The head of a delivery robot is a three-sided sheet shell with a second housing, the crown, on top; this part closes the shell and carries the crown, 60 times a year. With its top face and the back cover's inner face as datum, the shell's inner faces lie 310.8 mm to each side and 272.8 mm forward with 33.8 mm corner radii, the crown's frame stands on it 300 mm to each side and from 7 mm forward, and a window ledge covers 216 to 242 mm forward over 240 mm to each side. The back cover has M4 holes 15 mm down, at the centre and 240 mm to each side, cables and a hand must pass between head and crown, and a 200 N slap on a stop button acts sideways 158 mm above the deck.

The slap is a light load: 200 N x 0.158 m = 32 N m, which the 600 mm wide frame turns into about 53 N up on one side and down on the other. Sheet of 1.2 mm, welded all round to shell and frame, is enough. It is 5052, laser-cut and bent once.

The outline fills the shell, corner radii included, so the shell is held in shape while it is welded.

The middle is open, 520 x 170 mm, for cables and a hand. The opening keeps 15 mm away from the window ledge and about 38 mm inside the frame's sides, so all weld lines lie on full sheet.

At the rear a flange, 560 mm long and 24 mm deep, turns down and meets the back cover. Three pressed-in M4 nuts let the cover be screwed on from outside.

The part in CadQuery (millimetres):

```python
"""Head deck.

x points forward, y to the left, z up; the origin is on the ground midway between the robot's axles.
The brief's datum faces are z = 1305 (the deck's top) and x = 319 (the back cover's inner face).
"""

import cadquery as cq

T12 = 1.21
CLINCH = {4: (5.4, 7.9, 2), 5: (6.4, 8.7, 2), 6: (8.7, 11, 4)}  # self-clinching nuts: shank, body, height
HEAD_T = T12
HEAD_X, HEAD_Y, HEAD_TOP, HEAD_R = (319, 593), 312, 1305, 35

HEAD_IN_X, HEAD_IN_Y = HEAD_X[1] - HEAD_T, HEAD_Y - HEAD_T


def head_plate(z, t):
    """Fills the head's plan, with a flange for the back cover."""
    rear, r = HEAD_X[0] + 2 * t, HEAD_R - HEAD_T
    plate = (
        cq.Workplane("XY", origin=(rear, 0, z - t))
        .box(HEAD_IN_X - rear, 2 * HEAD_IN_Y, t, centered=(False, True, False))
        .edges("|Z and >X")
        .fillet(r)
    )
    flange = (
        cq.Workplane("XZ")
        .moveTo(rear + 0.2, z)
        .lineTo(rear, z)
        .tangentArcPoint((-2 * t, -2 * t))
        .lineTo(HEAD_X[0], z - 24)
        .lineTo(HEAD_X[0] + t, z - 24)
        .lineTo(HEAD_X[0] + t, z - 2 * t)
        .tangentArcPoint((t, t))
        .lineTo(rear + 0.2, z - t)
        .close()
        .extrude(280, both=True)
    )
    return plate.union(flange)


def make_head_deck():
    window = (
        cq.Workplane("XY", origin=(435, 0, HEAD_TOP))
        .box(170, 520, 12)
        .edges("|Z")
        .fillet(25)
    )
    # Holes for the flange's self-clinching nuts
    clinch_holes = (
        cq.Workplane("YZ", origin=(HEAD_X[0] + HEAD_T, 0, HEAD_TOP - 15))
        .pushPoints([(y, 0) for y in (-240, 0, 240)])
        .circle(CLINCH[4][0] / 2)
        .extrude(3.2, both=True)
    )
    return head_plate(HEAD_TOP, HEAD_T).cut(window).cut(clinch_holes)


result = make_head_deck()
```
